A drone stands on two skids, each carried by two legs that lean inward 25° from upright. This is the long member of one leg.

Distances run up the leg from the skid's axis.

- Lower socket: bore 18.4 mm, floor at 12 mm, mouth at 40 mm; glued, with a 3 mm spring pin at 28 mm.
- Upper socket: bore 18.2 mm, mouth at 320 mm, floor at 356 mm; held by a bolt in a 5 mm sleeve at 334 mm.
- Pin and bolt both run fore and aft.
- Hard landing on one skid: 360 N straight up at the skid's axis.
- Wet grass and dust.
- 400 a year.

Because the leg leans, a landing bends it: 360 N x sin 25° x 320 mm = 49 N m at the upper socket's mouth. An 18 mm tube with a 1 mm wall has a section modulus of 215 mm³, so it sees about 226 MPa, plus 6 MPa of compression. 6061-T6 yields near 240 MPa, so it only just stays straight. I accept that thin margin to keep the legs light, and a drop test must confirm it.

Stock tube is sawn to 344 mm, the distance between the socket floors, and anodised.

It has two cross holes: 5.1 mm, 22 mm from the upper end, for the bolt's sleeve, and 3 mm, 16 mm from the lower end, for the pin. Both run fore and aft, on the neutral line of the bending.

The part in CadQuery (millimetres):

```python
"""Strut. x = 0 is its upper end, 356 mm up the leg from the skid's axis, and x runs down the leg."""

import cadquery as cq

CRUSH_HOLE = 5.1
STRUT_D = 18
STRUT_WALL = 1
LEG_L = 368
TEE_FLOOR = 12
TEE_PIN_D = 3
TEE_PIN_Z = 28
LEG_FLOOR = 12
LEG_BOLT = 34


def tube(diameter, wall, length, holes):
    """A sawn tube along x, cross-drilled along z."""
    piece = cq.Workplane("YZ").circle(diameter / 2).circle(diameter / 2 - wall).extrude(length)
    for x, d in holes:
        piece = piece.cut(cq.Workplane("XY").center(x, 0).circle(d / 2).extrude(diameter, both=True))
    return piece


STRUT_L = LEG_L - LEG_FLOOR - TEE_FLOOR

result = tube(STRUT_D, STRUT_WALL, STRUT_L,
              [(LEG_BOLT - LEG_FLOOR, CRUSH_HOLE), (STRUT_L + TEE_FLOOR - TEE_PIN_Z, TEE_PIN_D)])
```
